- Front shell of an electric camera aircraft's fuselage, between motor and pod. 100 a year.
- Datum: y aft from the spinner's tip, z up from the thrust line.
- Front: a 48 mm motor bell turns in the opening as far back as y = 97. A ring for the 60 mm firewall at y = 104 is bonded inside.
- Rear: meets the pod at y = 262, where the section is 212 wide and runs from z = -101 to 103. A frame's flange laps 8 mm under the joint.
- Below: a removable belly panel starts at y = 190, under z = -70. A 3 mm launch hook comes through on the centreline, from y = 167 to 186.
- Above: two M3 screws at x = ±47, y = 246 carry 80 g of electronics.
- Cooling air needs at least 30 cm² of openings, to be filled by grilles.
- Rain, full sun.

The shell widens steadily from 56 mm at the front to 212 mm at the joint, so it can be one piece and still come off a forming tool. I form it from ABS over a raised tool. That leaves the sheet thickest at the tip, beside the motor. The drawn wall is 1.6 mm. Light grey paint shields the shell, since bare ABS turns brittle in full sun.

The front stays open for the motor's bell. The rear edge is plain, because the frame's flange behind it makes the lap joint.

Everything else is routed or drilled after forming: the belly cut-out, a 4 mm slot that clears the 3 mm hook, 3.4 mm holes for the two M3 screws, and two of 2.4 mm for the top grille's screws. Each side has one large window and three slits, and there is one window on top. Together they open about 38 cm², against the 30 asked. The windows' corners are rounded to 2 mm for the cutter.

The belly cut-out's two front corners, at y = 190 and z = -70, are rounded to 10 mm in side view. No router can cut them sharp, and the ABS would crack from there. I ask the belly panel's designer to round its front corners to 9.8 mm, which keeps the 0.2 mm gap all round; left sharp, they would strike the shell.

The part in CadQuery (millimetres):

```python
"""Nose."""

import math
import cadquery as cq

POD_SEAM = 0.08
POD = ((94, 28, -28, 28, 0, 2, 2), (110, 40, -42, 41, 0, 2, 2), (135, 58, -60, 58, 0, 2.1, 2.1), (180, 83, -83, 82, 0, 2.2, 2.2),
       (262, 106, -101, 103, 0, 2.5, 2.3), (340, 110, -104, 108, 0, 3, 2.4), (450, 109, -104, 107, 5, 3.7, 2.4), (600, 104, -103, 102, 14, 5, 2.3),
       (780, 93, -100, 96, 20, 4.8, 2.2), (860, 82, -90, 88, 20, 3.8, 2.1), (940, 68, -82, 74, 18, 3.2, 2), (1050, 45, -81, 49, 11, 2.8, 2),
       (1110, 31, -81, 33, 4, 2.5, 2.2), (1160, 19, -80, 20, 0, 2.5, 2.4))
DRAFT = 2  # the pod halves lean this much from their seam
SHELL = 1.6
NOSE_JOINT = 262
TRIM_R = 10  # rounds the belly opening's upper corners; the front ones lie in this part
BELLY = (190, 446, -70)  # the belly panel: front y, rear y, z of its upper edge
INLET_AT, NOSE_INLET = (55, 130, 35), ((-23, 8), (22, 22), (21, -26), (-23, -13))  # x, y and slant of the skin; corners along the skin, z
TOP_VENT_AT, TOP_VENT = (134, 57, 32), ((-13, -9.5), (13, -9.5), (13, 9.5), (-13, 9.5))  # y, z and slant of the skin; corners x, along the skin
TOP_VENT_SCREWS = (122, 146)  # y
NOSE_LOUVRE = (36, 15, 3.3, (-6.4, -1, 4.4))  # middle along the skin, length, width and heights of its slits
NOSE_SCREWS = (47, 246)
HOOK_SLOT = (4, 165)  # width, front y


def bore(d, point, normal):
    """A screw hole's cutter, square to the skin."""
    return cq.Workplane(cq.Plane(point + normal * 2, xDir=(1, 0, 0), normal=normal)).circle(d / 2).extrude(-5)


def hit(shape, x, y):
    """The point where a line from above first meets a shape, and the normal there."""
    start = cq.Vector(x, y, 200)
    line = cq.Edge.makeLine(start, cq.Vector(x, y, 0))
    point = cq.Vector(max((v.toTuple() for v in line.intersect(shape).Vertices()), key=lambda p: p[2]))
    normal = shape.facesIntersectedByLine(start, cq.Vector(0, 0, -1))[0].normalAt(point)
    return point, normal if normal.z > 0 else normal * -1


def faired(rows, y):
    """The row at y, on curves that pass through the given rows and never overshoot them."""
    rates = [[(v - u) / (b[0] - a[0]) for u, v in zip(a, b)] for a, b in zip(rows, rows[1:])]
    slopes = [rates[0], *([2 * p * q / (p + q) if p * q > 0 else 0 for p, q in zip(a, b)] for a, b in zip(rates, rates[1:])), rates[-1]]
    k = min(max(sum(row[0] <= y for row in rows) - 1, 0), len(rows) - 2)
    h = rows[k + 1][0] - rows[k][0]
    t = (y - rows[k][0]) / h
    return [(1 + 2 * t) * (1 - t) ** 2 * a + t * (1 - t) ** 2 * h * p + t * t * (3 - 2 * t) * b + t * t * (t - 1) * h * q
            for a, b, p, q in zip(rows[k], rows[k + 1], slopes[k], slopes[k + 1])]


def skin_point(rows, y, angle):
    """x, z on the left side; the angle runs from -90 at the keel to 90 at the crown."""
    _, half, keel, crown, widest, above, below = faired(rows, y)
    c, s = max(math.cos(math.radians(angle)), 0), math.sin(math.radians(angle))
    depth, n = (crown - widest, above) if s > 0 else (widest - keel, below)
    r = (c ** n + abs(s) ** n) ** (-1 / n)
    lean = math.tan(math.radians(DRAFT)) * r * r * c * s
    return cq.Vector(half * r * c, widest + depth * r * s - lean * half)


def flank(rows, y, inset=0.0, count=20):
    """Points up the left side of the section at y, one wall further in."""
    points = []
    for k in range(count + 1):
        angle = 180 * k / count - 90
        way = (skin_point(rows, y, min(angle + 0.5, 90)) - skin_point(rows, y, max(angle - 0.5, -90))).normalized()
        out = cq.Vector(way.y, -way.x) if 0 < k < count else cq.Vector(0, angle / 90)
        slope = (skin_point(rows, y + 0.5, angle) - skin_point(rows, y - 0.5, angle)).dot(out)
        point = skin_point(rows, y, angle) - out * (inset * min(math.hypot(1, slope), 2.5))
        points.append((point.x if 0 < k < count else 0, point.y))
    return points


def section(rows, y, inset=0.0):
    left = flank(rows, y, inset)
    sides = (left, [(-x, z) for x, z in reversed(left)])
    return cq.Wire.assembleEdges(
        [cq.Edge.makeSpline([cq.Vector(x, y, z) for x, z in side], parameters=list(range(len(side)))) for side in sides])


def hull(rows, inset=0.0, front=None, rear=None):
    """The body through the rows; the sections stand closer toward its ends."""
    front, rear, count = front or rows[0][0], rear or rows[-1][0], 44
    stations = [front + (rear - front) * (t - 0.11 * math.sin(2 * math.pi * t)) for t in (k / count for k in range(count + 1))]
    return cq.Solid.makeLoft([section(rows, y, inset) for y in stations])


VENT_DEPTH = (-20, 90)  # a vent's opening is cut so far from its plane


def vent(place, points):
    return (
        place.polyline(points).close()
        .extrude(VENT_DEPTH[1] - VENT_DEPTH[0])
        .edges(cq.selectors.ParallelDirSelector(place.plane.zDir))
        .fillet(2)  # corners rounded for the cutter
    )


def slits(place, middle, length, width, heights):
    return (
        place.pushPoints([(middle, z) for z in heights])
        .slot2D(length, width)
        .extrude(VENT_DEPTH[1] - VENT_DEPTH[0])
    )


pod = hull(POD)
NOSE_SEATS = [hit(pod, s * NOSE_SCREWS[0], NOSE_SCREWS[1]) for s in (1, -1)]
front_seat, (rear_point, rear_normal) = [hit(pod, 0, y) for y in TOP_VENT_SCREWS]
# the crown is a slight ridge; the rear screw stands square to its right side
TOP_VENT_SEATS = [front_seat, (rear_point, cq.Vector(-abs(rear_normal.x), rear_normal.y, rear_normal.z))]
INLET_PLANE = (
    cq.Workplane("YZ", origin=(INLET_AT[0], INLET_AT[1], 0))
    .transformed(rotate=(0, -INLET_AT[2], 0))
    .workplane(offset=VENT_DEPTH[0])
)
TOP_VENT_PLANE = (
    cq.Workplane("XY", origin=(0, TOP_VENT_AT[0], TOP_VENT_AT[1]))
    .transformed(rotate=(TOP_VENT_AT[2], 0, 0))
    .workplane(offset=VENT_DEPTH[0])
)

belly_opening = (
    cq.Workplane("XY")
    .box(260, BELLY[1] - BELLY[0], BELLY[2] + 140, centered=(True, False, False))
    .edges("|X and >Z").fillet(TRIM_R)
    .translate((0, BELLY[0], -140))
)
hook_slot = (
    cq.Workplane("XY")
    .box(HOOK_SLOT[0], 30, 50, centered=(True, False, False))
    .edges("|Z").fillet(1.8)
    .translate((0, HOOK_SLOT[1], -110))
)
inlets = [vent(INLET_PLANE, NOSE_INLET), slits(INLET_PLANE, *NOSE_LOUVRE)]

nose = (
    cq.Workplane(obj=pod)
    .intersect(cq.Workplane("XY").box(260, NOSE_JOINT - POD_SEAM, 260, centered=(True, False, True)))
    .cut(cq.Workplane(obj=hull(POD, SHELL, POD[0][0] - 2, NOSE_JOINT + 10)))
    .cut(belly_opening)
    .cut(hook_slot)
)
for inlet in inlets:
    nose = nose.cut(inlet).cut(inlet.mirror("YZ"))
nose = nose.cut(vent(TOP_VENT_PLANE, TOP_VENT))
for d, seats in ((3.4, NOSE_SEATS), (2.4, TOP_VENT_SEATS)):
    for point, normal in seats:
        nose = nose.cut(bore(d, point, normal))

result = nose
```
